- Closes the front of an electric cylinder and carries the rod's bush, its seals and the rotor's front bearing. Datum: motor housing's front face, forward positive.
- Motor housing: 144 mm square, edges R3, bore 134, free for 9 mm; hollows reach 68 from the centre lines. Dowel 4 mm at (-64.5, -64.5). Seam ring of 1.5 mm cord; the bare faces inside it carry the protective earth to this piece.
- Bearing 70 × 90 × 10 from -1.5 to 8.5, floating 2 each way.
- Bush 70 × 25, rear face at 14.5, snap ring SB 70 behind it.
- Rod 57.13; seal 57 × 67 × 6; retainer 100 × 9, front at 59.5, four M4 × 20 on an 84 circle.
- Four M10 × 260 hexagon bolts at ±58, heads 6.4 high, on sealing washers 18 × 1.5 that keep water out of their holes.
- Breather M32 × 1.5, head 40 × 8, within the square; it must reach both sides of the bearing.
- A stall pushes the bush forward with 13.4 kN.
- Hosed down daily; 300 a year.

Most of this piece is stepped bores on one axis, in a square body. At 300 a year I saw it from 6061 bar, turn it from both ends, and mill the square about its spigot. White epoxy protects the outside; the rear face is masked, because its bare metal earths the piece.

The spigot is 133.9 mm, 8 mm long. The seam groove runs from 68.6 to 70.6 mm off centre, just outside the housing's hollows.

A shoulder with a 58.5 mm bore stops the bush. A stall puts about 14 MPa on it. The rod seal's 6.5 mm groove lies ahead of the shoulder, and the retainer closes it, so the seal comes out forwards.

The bearing's seat is 14 mm long for its 10 mm ring and 2 mm of float each way. A 12.7 mm drilling through the edge of the seat joins both sides of the bearing to the breather, which is sunk 9 mm into one flank. Corner pockets 7.5 mm deep take the washers and bolt heads, 7.9 mm together, all but 0.4 mm, which stays behind the retainer's front; they leave room for a 16 mm socket.

CAD program (build123d, mm):

```python
"""Front head. X runs rearward from its front face; the motor housing's front face, the datum, lies at X = 57, so a place given forward of it is 57 - X."""

import math
from build123d import *

BREAK, LEAD_IN, BORE_LEAD_IN = 0.3, 0.5, 1
SLIP = 0.04
PITCH = {3: 0.5, 4: 0.7, 5: 0.8, 6: 1, 8: 1.25, 10: 1.5}
CLEARANCE = {3: 3.4, 4: 4.5, 5: 5.5, 6: 6.6, 8: 9, 10: 11}
DRILL_ANGLE = 118
FRAME, EDGE_R, SEAM = 144, 3, 0.4
HALF = FRAME / 2
HEAD_L = 57
REGISTER_D = 134
SPIGOT_L = 8
SPIGOT_PLAY = 0.1
SPIGOT_D = REGISTER_D - SPIGOT_PLAY
FACE_GLAND_AT, FACE_GLAND_R, FACE_GLAND_W, FACE_GLAND_DEPTH = 69.6, 5, 2, 1.15
TIE_M, TIE_AT = 10, 58
CORNERS = [(y * TIE_AT, z * TIE_AT) for y, z in ((1, 1), (-1, 1), (-1, -1), (1, -1))]
DOWEL_AT = 64.5
HEAD_DOWEL, MOTOR_DOWEL, REAR_DOWEL = [(side * DOWEL_AT, -DOWEL_AT) for side in (-1, 1, -1)]
DOWEL_FREE = 4.03
DOWEL_DEPTH = 9
DOWEL_PILOT = 3.8
DOWEL_DRILL = 10.5
POCKET, POCKET_DEPTH, POCKET_R = 26, 7.5, 10  # room for a 16 mm socket
PILOT_D = 100
PILOT_SUNK = 6.5
RETAINER_SEAT_D = PILOT_D - SLIP + SPIGOT_PLAY
RETAINER_M = 4
RETAINER_PCD = 84
RETAINER_THREAD, RETAINER_DRILL = 12.5, 15
SEAL_D = 67
SEAL_GROOVE_W = 6.5
THROAT_D = 58.5
THROAT_L = 4.5
THROAT_X = PILOT_SUNK + SEAL_GROOVE_W
BUSH_D = 70
BUSH_L = 25
BUSH_X = THROAT_X + THROAT_L
BUSH_END_X = BUSH_X + BUSH_L
RING_X = BUSH_END_X + 0.2
RING_GROOVE_D = 71.2
RING_GROOVE_W = 1.6
NOSE_SEAT_X = BUSH_END_X + 4
NOSE_D = 90
NOSE_W = 10
NOSE_FLOAT = 2
HEAD_RELIEF_D, HEAD_RELIEF_X = 122, NOSE_SEAT_X + NOSE_W + 2 * NOSE_FLOAT
BREATHER_X = 29
BREATHER_M = 32
BREATHER_SEAT_D, BREATHER_SUNK, BREATHER_THREAD, BREATHER_DRILL = 44, 9, 11.5, 16
BYPASS_D, BYPASS_X = 12.7, 36  # a way past the sealed nose bearing joins the breather, the rotor's bore and the motor's room
FINE = 1.5


def chamfered(profile, inside=False):
    """(x, diameter) along a turned profile, front to rear; a third number chamfers that corner."""
    out = 2 if inside else -2
    padded = [(profile[0][0], profile[0][1] + out), *profile, (profile[-1][0], profile[-1][1] + out)]
    points = []
    for before, (x, d, *chamfer), after in zip(padded, padded[1:], padded[2:]):
        for near in (before, after) if chamfer else ():
            along = chamfer[0] / math.hypot(near[0] - x, (near[1] - d) / 2)
            points.append((x + (near[0] - x) * along, d + (near[1] - d) * along))
        if not chamfer:
            points.append((x, d))
    return points


def half_section(outside=None, inside=None):
    """What lies between two turned profiles, or between one of them and the axis."""
    upper = chamfered(outside) if outside else chamfered(inside, True)
    lower = chamfered(inside, True) if outside and inside else [(upper[0][0], 0), (upper[-1][0], 0)]
    with BuildSketch(Plane.XY, mode=Mode.PRIVATE) as section:
        Polygon(*[(x, d / 2) for x, d in lower + upper[::-1]], align=None)
    return section.sketch


def band(start, length, d, chamfer=0):
    """A plain length of a turned profile."""
    return [(start, d, chamfer), (start + length, d, chamfer)] if chamfer else [(start, d), (start + length, d)]


def groove(start, width, root, crest):
    """The section of a turned groove or thread relief."""
    return half_section(band(start, width, max(root, crest)), band(start, width, min(root, crest)))


def circle_of(count, pcd, start=0):
    return [(pcd / 2 * math.cos(a), pcd / 2 * math.sin(a)) for a in (math.radians(start + 360 * k / count) for k in range(count))]


def front_face(x, places):
    return Locations(*[Plane((x, y, z), z_dir=(-1, 0, 0)).location for y, z in places])


def rear_face(x, places):
    return Locations(*[Plane((x, y, z), z_dir=(1, 0, 0)).location for y, z in places])


class BlindHole(BasePartObject):
    """A drilled hole with its point, opened to a tapped or reamed size for part of its depth."""

    def __init__(self, drill, drill_depth, size=None, depth=None):
        point = drill / 2 / math.tan(math.radians(DRILL_ANGLE / 2))
        mouth = [(size / 2, 0), (size / 2, -depth), (drill / 2, -depth)] if size else [(drill / 2, 0)]
        corners = [(0, 0), *mouth, (drill / 2, -drill_depth), (0, -drill_depth - point)]
        section = Face(Wire.make_polygon([(r, 0, z) for r, z in corners]))
        super().__init__(Solid.revolve(section, 360, Axis.Z), mode=Mode.SUBTRACT)


def tap_drill(size):
    return round(size - PITCH[size] + 0.01, 1)


def tapped_hole(size, depth, drill_depth):
    return tap_drill(size), drill_depth, size, depth


def dowel_hole(size):
    return DOWEL_PILOT, DOWEL_DRILL, size, DOWEL_DEPTH


def frame_section(inset=0):
    with BuildSketch(Plane.YZ, mode=Mode.PRIVATE) as section:
        RectangleRounded(FRAME - 2 * inset, FRAME - 2 * inset, EDGE_R - inset)
    return section.sketch


def face_gland(x):
    """The square groove of a face O-ring."""
    with BuildSketch(Plane.YZ.offset(x), mode=Mode.PRIVATE) as gland:
        for grow, mode in ((FACE_GLAND_W / 2, Mode.ADD), (-FACE_GLAND_W / 2, Mode.SUBTRACT)):
            RectangleRounded(2 * (FACE_GLAND_AT + grow), 2 * (FACE_GLAND_AT + grow), FACE_GLAND_R + grow, mode=mode)
    return gland.sketch


HEAD_SPIGOT = [(HEAD_L, SPIGOT_D), (HEAD_L + SPIGOT_L, SPIGOT_D, LEAD_IN)]
HEAD_FRONT_BORE = [(0, RETAINER_SEAT_D, BREAK), (PILOT_SUNK, RETAINER_SEAT_D), (PILOT_SUNK, SEAL_D, LEAD_IN), (THROAT_X, SEAL_D), (THROAT_X, THROAT_D)]
HEAD_REAR_BORE = [(BUSH_X, THROAT_D), (BUSH_X, BUSH_D), (NOSE_SEAT_X, BUSH_D, LEAD_IN), (NOSE_SEAT_X, NOSE_D), (HEAD_RELIEF_X, NOSE_D, BORE_LEAD_IN),
                  (HEAD_RELIEF_X, HEAD_RELIEF_D), (HEAD_L + SPIGOT_L, HEAD_RELIEF_D, LEAD_IN)]
RETAINER_SCREWS = circle_of(4, RETAINER_PCD)
BYPASS = (NOSE_D / 2, 0)

with BuildPart() as head:
    extrude(frame_section(), HEAD_L)
    chamfer(head.faces().sort_by(Axis.X)[-1].edges(), SEAM)
    revolve(half_section(HEAD_SPIGOT), Axis.X)
    extrude(face_gland(HEAD_L), -FACE_GLAND_DEPTH, mode=Mode.SUBTRACT)
    revolve(half_section(inside=HEAD_FRONT_BORE + HEAD_REAR_BORE), Axis.X, mode=Mode.SUBTRACT)
    revolve(groove(RING_X, RING_GROOVE_W, RING_GROOVE_D, THROAT_D), Axis.X, mode=Mode.SUBTRACT)
    with BuildSketch(Plane.YZ):
        with GridLocations(FRAME, FRAME, 2, 2):
            RectangleRounded(2 * POCKET, 2 * POCKET, POCKET_R)
    extrude(amount=POCKET_DEPTH, mode=Mode.SUBTRACT)
    with front_face(0, CORNERS):
        Hole(CLEARANCE[TIE_M] / 2)
    with front_face(PILOT_SUNK, RETAINER_SCREWS):
        BlindHole(*tapped_hole(RETAINER_M, RETAINER_THREAD, RETAINER_DRILL))
    with rear_face(HEAD_L, [HEAD_DOWEL]):
        BlindHole(*dowel_hole(DOWEL_FREE))
    with rear_face(HEAD_RELIEF_X, [BYPASS]):
        Hole(BYPASS_D / 2, HEAD_RELIEF_X - BYPASS_X)
    with Locations(Plane((BREATHER_X, HALF, 0), z_dir=(0, 1, 0))):
        Hole(BREATHER_SEAT_D / 2, BREATHER_SUNK)
        Hole(BREATHER_M / 2, BREATHER_SUNK + BREATHER_THREAD)
        Hole((BREATHER_M - FINE) / 2, BREATHER_SUNK + BREATHER_DRILL)

result = head.part
```
